Under the front foot of a robot's base, this piece joins the foot to the 15 mm steel deck of a welded stand. Take the foot's M16 bolt as datum. The foot's machined face reaches 34 mm outward, 22 mm inward and 42 mm to each side of it, and the bolt's end reaches 22 mm below that face. The deck has a 22 mm hole under the bolt, and a box beam supports the deck from 10 mm outward of the bolt. The foot's face must end up 25 mm above the deck and level with two other seats, although welding pulls the deck out of flat. An emergency stop pulls on the bolt with 36 kN. One stand has one of these, so 1,000 are needed a year.

Welding comes first and accuracy second, so the piece needs metal to spare. I plasma-cut it from 30 mm S235 plate, weld it to the deck, and then face off 5 mm in one set-up with the other two seats. That leaves 25 mm.

The outline is 150 × 110 mm. It reaches 40 mm outward of the bolt, which covers the foot and puts 30 mm of the pad over the beam, and 70 mm inward, which spreads the pull over the unsupported deck. The M16 thread goes right through, and the deck's hole lets the tap run out. With 22 mm of thread engaged, more than the bolt's diameter, mild steel holds the 36 kN. The thread is cut after welding too, so its place doesn't depend on how the pad was tacked.

CAD program (FreeCAD, mm):

```python
"""Pad."""

import FreeCAD as App
import Part
from FreeCAD import Vector

PAD_W, PAD_D, PAD_T = 150, 110, 25

pad = Part.makeBox(PAD_W, PAD_D, PAD_T, Vector(-PAD_W / 2, -40, 0))
corners = [e for e in pad.Edges if abs(e.CenterOfMass.z - PAD_T / 2) < 1e-6]
pad = pad.makeFillet(3, corners)

hole = Part.makeCylinder(16 / 2, PAD_T + 2, Vector(0, 0, -1))

result = pad.cut(hole)
Part.show(result)
```
